Forty a year are wanted of a cover that hides the seam and screw heads of a robot arm's joint, and keeps fingers and dirt out.

The joint's two collars are 82 mm across and turn against each other, some without end. Measured along the axis from the seam:
- each collar begins at 2.5 mm and is at least 12 mm long;
- between them lies the actuator, 80 mm across;
- flush screw heads, 6.8 mm across, are centred at 7 mm on both collars;
- other moving links leave a clear diameter of 86 mm, and 11 mm either side of the seam.

The cover must stay with one collar and not rub on the other. It goes on after the arm is assembled and comes off by hand for service. It carries no load.

The arm is already together when this goes on, so a closed ring is no use. I slit it with a 0.6 mm gap and let it spring open. PA12 bends that far without cracking, and sintering needs no tool.

The two halves of the bore differ. One side is 82.2 mm, which fits the 82 mm collar with 0.1 mm of tape between. The other is 83.4 mm and runs clear by 0.7 mm a side.

Tape alone could let the ring creep along. A rib 4 mm wide drops into the 5 mm gap between the collars and stops it after 0.5 mm either way. Its 81.2 mm bore reaches 0.4 mm down between the collars and stays 0.6 mm off the actuator.

The tape is a removable double-sided strip, 6 mm wide and 0.1 mm thick, round the bore of the gripping side. It holds the ring to its collar and still peels off by hand. The ring's own spring wouldn't do: slit, and with an 81.6 mm bore sprung open by 0.4 mm, it closes with some 0.03 N, less than its own weight of 0.08 N, so it could slip round and slide until the rib rubs on the other collar.

With tape to hold it, the ring needn't stay sprung once it is on. Over collar and tape, that 81.6 mm bore would leave the slit 2.5 mm wide (0.6 + 3.14 x 0.6), and crumbs could fall through it into the seam. At 82.2 mm the slit stays at 0.6 mm, and the fitted outside at 85.4 mm, within the 86 mm that is clear.

The ring reaches 10.5 mm either side of the seam, just past the screw heads' edges at 10.4. Its outside is 85.4 mm, which leaves walls of 1.6 mm on the gripping side and 1.0 mm on the free side.

The model, in CadQuery, without the tape:

```python
"""Large ring."""

import cadquery as cq

COLLAR = 82
RING_HALF = 10.5
RING_T = 1.7
RING_TAPE = 0.1  # double-sided, between the gripping side and its collar
RING_RIB = (0.4, 2)


def half_section(points):
    return cq.Workplane("XZ").polyline([(d / 2, z) for d, z in points]).close()


grip, free, outside = COLLAR + 2 * RING_TAPE, COLLAR + 1.4, COLLAR + 2 * RING_T
rib, half = COLLAR - 2 * RING_RIB[0], RING_RIB[1]
ring = (
    half_section([(free, -RING_HALF), (outside, -RING_HALF), (outside, RING_HALF), (grip, RING_HALF), (grip, half), (rib, half), (rib, -half), (free, -half)])
    .revolve(360, (0, 0, 0), (0, 1, 0))
    .edges(cq.selectors.RadiusNthSelector(-1))
    .chamfer(0.3)
    .cut(cq.Workplane("XY").box(outside, 0.6, 3 * RING_HALF, centered=(False, True, True)))
)

result = ring
```
